An operator sets a pressure washer's working pressure by turning a knob on its unloader valve. Inside the knob, this part presses on the valve's spring.

Distances are along the axis from the end of the valve's brass housing, positive outward:

- The housing carries an external M33 x 1.5 thread, and a lock ring on it has its outer face at -14 mm. At full pressure the part must stop against that ring.
- The spring is 25 mm outside and stands from -38 to +17 mm at that setting, pressing with 815 N, or about 1,000 N when the valve opens. At 815 N it is compressed by 8.4 mm.
- Unscrewing must relax the spring fully before the thread lets go.
- The plastic (PA6) knob is pressed on from outside; its bore is 37.9 mm.
- Water and dirt reach it. 1,000 a year.

This is a cup with a thread in its mouth, turned in free-cutting brass C360, which neither rusts nor needs a coating in the wet.

At full pressure its rim rests on the lock ring, so 14 mm of the housing's thread is inside it. Relaxing the spring takes 8.4 mm, or 5.6 turns, and 5.6 mm is then still engaged. The cap cannot fly off under load.

The M33 thread is 18 mm deep, with 3 mm of drilled room beyond it. A 26 mm bore then goes on to 31 mm and centres the 25 mm spring. The floor is 6 mm thick and carries the 1,000 N.

Outside it is a cylinder, 38 mm across and 37 mm long, 0.1 mm over the knob's bore for the press fit, with a knurl that drives the knob. The closed end is chamfered to 35 mm, so the knob starts easily.

The press fit alone would let the knob work loose. PA6 grows by about 0.5% as it takes up moisture, or 0.2 mm on this bore, which is more than the 0.1 mm of grip, and turning the cap against 1,000 N takes about 3 N·m. So a straight knurl of 1 mm pitch runs from 21 to 35 mm from the rim, clear of the thin wall round the thread. It raises the outside there to 38.5 mm, and its ridges still stand 0.2 mm deep in the swollen knob, where 3 N·m loads their flanks with about 0.5 MPa. They are bevelled toward the closed end, to press into the bore rather than shave it.

CAD program (CadQuery, mm):

```python
"""Spring cap. Its rim is z = 0, which lies at -14 mm from the housing's end at full pressure; +Z points outward.

SPRING_X and CAP_X count from the valve's middle, 96 mm inside the housing's end.
"""

import cadquery as cq

BARREL_THREAD = (33, 1.5)
SPRING_X = 58
MAIN_SPRING = (4.5, 25, 55)
CAP_X = 82
CAP_D = 38
CAP_LENGTH = 37
KNURL = (38.5, 21, 14)  # outside, start and length; it stays clear of the thin wall round the thread
KNURL_GROOVES = (120, 0.9)  # at a pitch of 1; each 90 degree groove is so wide, and half as deep


def tapped(thread, depth):
    """Steps of a blind thread and the drilled room under it."""
    d, pitch = thread
    drill = d - pitch
    return [(d, depth), (round(drill, 1) if drill < 13 else round(2 * drill) / 2, depth + round(2 * pitch))]


CAP_BORE = tapped(BARREL_THREAD, 18) + [(26, SPRING_X + MAIN_SPRING[2] - CAP_X)]

cap = cq.Workplane("XY").circle(CAP_D / 2).extrude(CAP_LENGTH).faces(">Z").edges().chamfer(1.5)

# The knurl that drives the knob, bevelled where the knob comes on
outside, start, length = KNURL
count, width = KNURL_GROOVES
knurl = cq.Workplane("XY").workplane(offset=start).circle(outside / 2).extrude(length).faces(">Z").edges().chamfer(0.3)
grooves = cq.Workplane("XY").workplane(offset=start).polarArray(outside / 2, 0, 360, count).polygon(4, width).extrude(length)
cap = cap.union(knurl).cut(grooves)
for d, depth in CAP_BORE:
    cap = cap.cut(cq.Workplane("XY").circle(d / 2).extrude(depth))

result = cap
```
